- Job: the catch on the end of a capo's hinged string bar. It snaps over a steel arm and holds the bar shut.
- Datum: the middle line of the bar's tip, at the arm's outer face.
- Bar tip: 3.4 x 1.5 mm, sticking out 5.2 mm from a shoulder level with the arm's outer face. The tip can be staked, and part of it must stay free for a finger.
- Arm: slit 1.7 mm wide for the bar. Its tooth lies 0.63 mm toward the neck, undercut by 20 degrees, in front of a notch 2 mm long, 5.2 mm wide and at least 0.9 mm deep. The arm's tip has a 25 degree ramp.
- A thumb stud begins 3.9 mm from the datum, toward the neck.
- Load: 26.5 N on the tooth, 100 N when the capo is overtightened; thousands of snaps.
- Fingers touch it.
- 20,000 a year.

The catch needs a hook on one side, a ramp on the other and a slot through the middle, all within a few millimetres. A stamping can't have the hooked boss, and milling each one is slow. Metal injection moulding makes it in one piece: the mould opens along the hook, and a slide forms the slot. 42CrMo4, hardened, stands up to the snapping.

The body is a disc 6.5 mm across and 1.4 mm thick with rounded rims, pleasant to touch and 0.7 mm clear of the stud when shut. Its slot, 3.52 x 1.62 mm, slides over the tip and stops at the shoulder.

The boss stands 0.65 mm high and 3.6 mm wide, astride the slit. It bears on about 2 x 0.95 x 0.65 = 1.2 mm², so 100 N gives some 80 MPa. Its holding face is undercut by 20 degrees like the tooth, so load draws the two together. The leading face slopes at 25 degrees and rides up the arm's ramp.

The part in FreeCAD (millimetres):

```python
"""Latch ring. Its inner face lies on z = 0, with the boss standing on it; x runs toward the neck."""

import FreeCAD as App
import Part
from FreeCAD import Vector
from math import asin, degrees, radians, tan

TOOTH = 2
HOOK = 20
RAMP = 25
FRET_R = 254  # the pads' string faces lie on the fretboard's radius, 10 in
BAR_T, BAR_W, BAR_Y = 1.5, 4.7, 1.0
TIP_W = 3.4
STRAIGHT_X = -23  # the latch end runs straight from here
RING_D, RING_T, RING_EDGE = 6.5, 1.4, 0.55
CATCH, LUG_L, LUG_LAND = 0.65, 3.6, 0.4  # hooked boss behind the ring
LATCH_PLAY = 0.15
RING_PLAY = 0.06
PAD_L = 8.8
HOLLOW_DEEP = 0.6
PAD_BACK = 0.85
PAD_FACE = PAD_L - HOLLOW_DEEP - PAD_BACK - BAR_W / 2  # from the bar's middle to the string
BAR_R = FRET_R + PAD_FACE
STRAIGHT_ANGLE = degrees(asin(STRAIGHT_X / BAR_R))


def on_bar(angle):
    """The place on the bar's middle line, so many degrees from its centre."""
    return App.Placement(
        Vector(0, 0, 0), App.Rotation(Vector(0, 0, 1), angle), Vector(0, BAR_R, 0)
    )


TIP_Y = on_bar(STRAIGHT_ANGLE).Base.y + (TIP_W - BAR_W) / 2
LUG_AT = TOOTH + LATCH_PLAY - BAR_Y - TIP_Y  # foot of the boss's hook, from the ring's middle


def ring_slot():
    """Room for the bar in the ring: its tip goes through, its shoulder stops on the inner face."""
    width = TIP_W + 2 * RING_PLAY
    thickness = BAR_T + 2 * RING_PLAY
    tip = Part.makeBox(
        width, thickness, 2 * RING_T, Vector(-width / 2, -thickness / 2, -RING_T)
    )
    shoulder = Part.makeBox(
        RING_D, thickness, 2 * RING_D, Vector(-RING_D / 2, -thickness / 2, 0)
    )
    return tip.fuse(shoulder)


crest = LUG_AT - CATCH * tan(radians(HOOK))
toe = crest + LUG_LAND + CATCH / tan(radians(RAMP))
slot = ring_slot()
profile = [
    (LUG_AT, -RING_EDGE),
    (toe, -RING_EDGE),
    (toe, 0),
    (crest + LUG_LAND, CATCH),
    (crest, CATCH),
    (LUG_AT, 0),
]
points = [Vector(x, LUG_L / 2, z) for x, z in profile]
boss = Part.Face(Part.makePolygon(points + points[:1])).extrude(Vector(0, -LUG_L, 0))

ring = Part.makeCylinder(RING_D / 2, RING_T, Vector(0, 0, -RING_T))
rims = [edge for edge in ring.Edges if isinstance(edge.Curve, Part.Circle)]
ring = ring.makeFillet(RING_EDGE, rims)

result = ring.fuse(boss).cut(slot).removeSplitter()
Part.show(result)
```
